This piece forms the front wall of an air curtain's outlet, and the edge that stops air from circling back round the fan. We need 8,000 a year. Measure x from mid-length, y up from the outlet edge and z from the wall.

Two fan wheels, 122 mm across, turn about y = 120, z = 117 and fill x = 70 to 429 on each side. The outlet's rear wall is at z = 16.8. The jet should be as fast as possible, but the vane supports at both ends reach z = 68 between y = 6 and 58.

It fixes to the end panels' inner faces at x = ±438, with M4 screws at y = 35 and 49, z = 79, and to a shelf at z = 70 with tapped M4 holes at x = ±40, y = 43. The cover's lower edge is at z = 83, its inner face at y = 0.8. Between x = ±65 and above y = 52, leads with plugs must be laid in from the front. Only air loads it. The outlet side is visible.

Only air loads this piece, so 0.8 mm steel is enough. It is turret punched, bent on the brake and powder coated, with the screw seats masked for earthing.

The vane supports end at z = 68, so I set the liner's air face at z = 70. The throat is then 53.2 mm. From the cover's edge the sheet slopes inward and reaches this level at y = 24. A short flange stands behind the cover and closes the joint.

Near y = 70 the sheet turns back, leaning 35° from the z direction, to form the tongue. Its rounded nose avoids a raw edge in the air, and its nearest face stands 4.6 mm from the wheel's rim.

Tabs at both ends turn up, away from the jet, and take the end panel screws. Between x = ±65.5 everything above y = 50 is cut away, so the leads go in with their plugs on.

The model, in FreeCAD:

```python
"""Liner."""

import FreeCAD as App
import Part
from FreeCAD import Vector
from math import copysign, radians, tan

CLEAR = {2.9: 3.2, 3: 3.4, 3.5: 4, 4.2: 4.5}  # holes for ISO 1478 tapping screws and M3; the largest also passes M4
SHEET = 0.8
MID = SHEET / 2
FOLD = 1.5 * SHEET
OUTLET = 83
WEB = 438
THROAT, THROAT_Y = 70, 24  # the liner narrows the outlet up to here, where the jet leaves it
TONGUE_Y, TONGUE_Z, TONGUE_LEAN, TONGUE_R = 72, 95, 35, 3
LINER_TAB, LINER_SCREW_Y, LINER_SCREW_Z = (28, 58, 86), (35, 49), 79
BAY, BAY_Y = 65, (52, 206)
TRAY = 2
BAY_SCREWS = [(-40, 43), (40, 43)]
LINER_GAP = (BAY + 0.5, BAY_Y[0] - TRAY)  # x and y from which the liner leaves the bay open


def folded(points, radii, offset):
    """One side of a bent sheet's section: its start, three points on each bend, its end."""
    legs = [(b - a).normalize() for a, b in zip(points, points[1:])]
    normals = [Vector(-d.y, d.x, 0) for d in legs]
    side = [points[0] + normals[0] * offset]
    for i, r in enumerate(radii):
        m, n = normals[i], normals[i + 1]
        r = copysign(r, legs[i].cross(legs[i + 1]).z)
        centre = points[i + 1] + (m + n) * (r / (1 + m.dot(n)))
        side += [centre + d * (offset - r) for d in (m, (m + n).normalize(), n)]
    side.append(points[-1] + normals[-1] * offset)
    return side


def sheet(placement, corners, radii, width):
    """Sheet metal along a middle line, equally wide on both sides of the plane."""
    points = [Vector(x, y, -width / 2) for x, y in corners]
    left = folded(points, radii, MID)
    right = folded(points, radii, -MID)[::-1]
    edges = []
    for side, end in ((left, right[0]), (right, left[0])):
        start = side[0]
        for i in range(1, len(side) - 1, 3):
            edges.append(Part.LineSegment(start, side[i]).toShape())
            edges.append(Part.Arc(side[i], side[i + 1], side[i + 2]).toShape())
            start = side[i + 2]
        edges.append(Part.LineSegment(start, side[-1]).toShape())
        edges.append(Part.LineSegment(side[-1], end).toShape())
    solid = Part.Face(Part.Wire(edges)).extrude(Vector(0, 0, width))
    solid.Placement = placement
    return solid


def liner_sheet():
    z = THROAT + MID
    tip = TONGUE_Y - (TONGUE_Z - z) * tan(radians(TONGUE_LEAN))
    corners = [(SHEET + MID, OUTLET + 10), (SHEET + MID, OUTLET + 1), (THROAT_Y, z), (TONGUE_Y, z), (tip, TONGUE_Z)]
    across = App.Placement(Vector(0, 0, 0), App.Rotation(Vector(1, 1, 1), 120))  # section in y and z
    return sheet(across, corners, [FOLD, FOLD, TONGUE_R], 2 * (WEB - 3 * SHEET))


def liner_tabs():
    near, far, top = LINER_TAB
    x = WEB - MID
    corners = [(-x, top), (-x, THROAT + MID), (x, THROAT + MID), (x, top)]
    upright = App.Placement(Vector(0, (near + far) / 2, 0), App.Rotation(Vector(1, 0, 0), 90))  # section in x and z
    return sheet(upright, corners, [FOLD, FOLD], far - near)


# leads are laid in here, with their plugs on
gap = Part.makeBox(
    2 * LINER_GAP[0], TONGUE_Y, TONGUE_Z, Vector(-LINER_GAP[0], LINER_GAP[1], THROAT - TONGUE_Z / 2)
)
tab_holes = [
    Part.makeCylinder(CLEAR[4.2] / 2, 2 * (WEB + 1), Vector(-WEB - 1, y, LINER_SCREW_Z), Vector(1, 0, 0))
    for y in LINER_SCREW_Y
]
bay_holes = [Part.makeCylinder(CLEAR[4.2] / 2, 5, Vector(x, y, THROAT - 2.5)) for x, y in BAY_SCREWS]

result = liner_sheet().fuse(liner_tabs())
for tool in [gap] + tab_holes + bay_holes:
    result = result.cut(tool)
result = result.removeSplitter()
Part.show(result)
```
